This plate joins a robot's display head to the 25 mm deep top bar of its frame; all positions are from the bar's centre, x to the rear, with z = 0 on the bar. Two M5 bolts hold it at (0, ±60), and the head's side flanges rest on it, held by M4 screws from below at (-60, ±97) and (50, ±97). The head's sloping walls surround it, leaving room from x -93.5 to 77.8, and its sides end at y ±109. Leads come up through a 15 x 30 mm slot at (-1.5, 0), a 50 mm loudspeaker sits at (-52, 0), facing down, and a 22 mm push button needs a 22.5 mm hole at (-48, 58). Someone may lean on the front edge with 100 N. Make 500 a year.

Only two bolts keep the head from tipping off the bar, so bending round them sets the thickness. A lean of 100 N acts 80 mm ahead of the bar's front edge, while the bolts sit only 12.5 mm behind it, so each is pulled with about 320 N.

If 40 mm of plate works round each bolt, a 3 mm sheet sees about 67 MPa. At 1.5 mm it would see four times that and yield. I therefore use 3 mm DC01, laser-cut flat and powder coated.

The plate is 170.4 x 218 mm, leaving about half a millimetre to the front and rear walls so that the head drops over it. It stays on the bar while the head is lifted off, which keeps the leads' slot and the push button in place. Nineteen 4 mm holes under the loudspeaker let the sound out downward, where no liquid can settle in them.

CAD program (CadQuery, mm):

```python
"""Head floor."""

from math import cos, radians, sin, tan
import cadquery as cq

SKIN = 1.5  # thickness of the head's walls
CLEAR = {3: 3.4, 4: 4.5, 5: 5.5, 6: 6.6}  # clearance holes
HEAD_BOLT_Y = 60
WAY_X = -1.5
WAY = (15, 30, 5)
HEAD_X0 = -96
HEAD_TOP = 84
HEAD_W = 222
HEAD_H = 108
FACE_ANGLE, SCREEN_ANGLE, CHEEK_IN = 16, 30, 2
HEAD_FLOOR_T = 3
HEAD_X1 = HEAD_X0 + HEAD_H * tan(radians(FACE_ANGLE))
HEAD_X2 = HEAD_X1 + HEAD_TOP
HEAD_X3 = HEAD_X2 + HEAD_H * tan(radians(SCREEN_ANGLE))
CHEEK_Y = HEAD_W / 2 - CHEEK_IN
HEAD_SCREWS = [(x, s * 97) for s in (-1, 1) for x in (-60, 50)]
RELEASE_AT = (-48, 58)
RELEASE_HOLE = 22.5
SPEAKER_X = -52


def ring_of(radius, count, start=0):
    return [(radius * cos(radians(start + 360 * k / count)), radius * sin(radians(start + 360 * k / count))) for k in range(count)]


def rounded(length, width, radius, height, at=(0, 0)):
    return (
        cq.Workplane("XY")
        .center(*at)
        .rect(length, width)
        .extrude(height)
        .edges("|Z")
        .fillet(radius)
    )


AXIS = [(0, 0)]


def head_inside(z):
    """Front and rear x of the room in the head at a height."""
    return (HEAD_X0 + z * tan(radians(FACE_ANGLE)) + SKIN / cos(radians(FACE_ANGLE)), HEAD_X3 - z * tan(radians(SCREEN_ANGLE)) - SKIN / cos(radians(SCREEN_ANGLE)))


t = HEAD_FLOOR_T
a, b = head_inside(t)
floor = (
    rounded(b - a - 1, 2 * CHEEK_Y, 1, t, at=((a + b) / 2, 0))
    .cut(rounded(*WAY, t, at=(WAY_X, 0)))
    .faces(">Z")
    .workplane(origin=(0, 0, t))
    .pushPoints(HEAD_SCREWS)
    .hole(CLEAR[4])
    .pushPoints([(0, -HEAD_BOLT_Y), (0, HEAD_BOLT_Y)])
    .hole(CLEAR[5])
    .pushPoints([(SPEAKER_X + x, y) for x, y in AXIS + ring_of(8, 6) + ring_of(16, 12)])
    .hole(4)  # sound holes
    .pushPoints([RELEASE_AT])
    .hole(RELEASE_HOLE)
)

result = floor
```
